At the lower mouth of a 100 mm square mast (wall 6 mm, outer corners 12 mm), a 3 mm rubber scraper wipes silt off a 70 mm square leg that slides through it, and it needs a backing that presses it evenly and keeps it flat. Eight M4 threads face downward round the mouth: from the mast's axis, two on each side, 40.4 mm out and 15 mm to either side of the middle. The leg has 0.3 mm of play each way and corners of 12 mm radius; the joint is often under dirty water, and is opened to change the rubber. The yearly need is 120.

Rubber alone would curl away between its screws, so a stiff frame has to press it all the way round. The frame is 2 mm stainless 304, laser-cut, because paint would soon be scraped off here and rust would seize the small screws.

Outside it follows the mast, 100 mm square with 12 mm corners, so nothing stands out to catch on rubbish. The opening is 73 mm square. That leaves 1.5 mm round the leg, five times its play, so steel never touches the sliding surface. It also supports the rubber close to its wiping lip.

The opening's corners have a 13.5 mm radius, which keeps the same gap round the leg's corners. Eight 4.5 mm holes match the threads. Between hole and opening 1.65 mm of metal remains, enough for a frame that only clamps rubber.

The part in FreeCAD (millimetres):

```python
"""Mast scraper plate."""

import FreeCAD as App
import Part
from FreeCAD import Vector

LEFT, RIGHT = -1, 1
SIDES = (LEFT, RIGHT)
CLEAR = {3: 3.4, 4: 4.5, 6: 6.6, 8: 9, 10: 11, 12: 13.5, 16: 17.5}  # clearance holes, ISO 273 medium
SCRAPER_PLATE_T = 2
SCRAPER_PLATE_GAP = 1.5
SCRAPER_SCREW_Z = 3.6
MAST_SIZE = 100
MAST_WALL = 6
MAST_PAD_SCREW_Y = 15
LEG_SIZE = 70
LEG_WALL = 6


def holes(d, points, depth):
    """Round holes through the plate."""
    return [Part.makeCylinder(d / 2, depth, Vector(x, y, 0)) for x, y in points]


def corners(size, at=(0, 0)):
    """The corners of a rectangle."""
    return [(at[0] + i * size[0] / 2, at[1] + j * size[1] / 2) for i in SIDES for j in SIDES]


def scraper_screws(size, wall, y):
    r = size / 2 - wall - SCRAPER_SCREW_Z
    return [*corners((2 * r, 2 * y)), *corners((2 * y, 2 * r))]


def rounded_block(size, radius, height):
    """A square block on the XY plane with rounded upright edges."""
    block = Part.makeBox(size, size, height, Vector(-size / 2, -size / 2, 0))
    upright = [e for e in block.Edges if e.BoundBox.ZLength > height / 2]
    return block.makeFillet(radius, upright)


MAST_SCRAPER_SCREWS = scraper_screws(MAST_SIZE, MAST_WALL, MAST_PAD_SCREW_Y)
outer = MAST_SIZE
inner = LEG_SIZE
wall = LEG_WALL
gap = SCRAPER_PLATE_GAP
t = SCRAPER_PLATE_T
screws = MAST_SCRAPER_SCREWS

frame = rounded_block(outer, 2 * wall, t)
frame = frame.cut(rounded_block(inner + 2 * gap, 2 * wall + gap, t))
frame = frame.cut(holes(CLEAR[4], screws, t))

result = frame
Part.show(result)
```
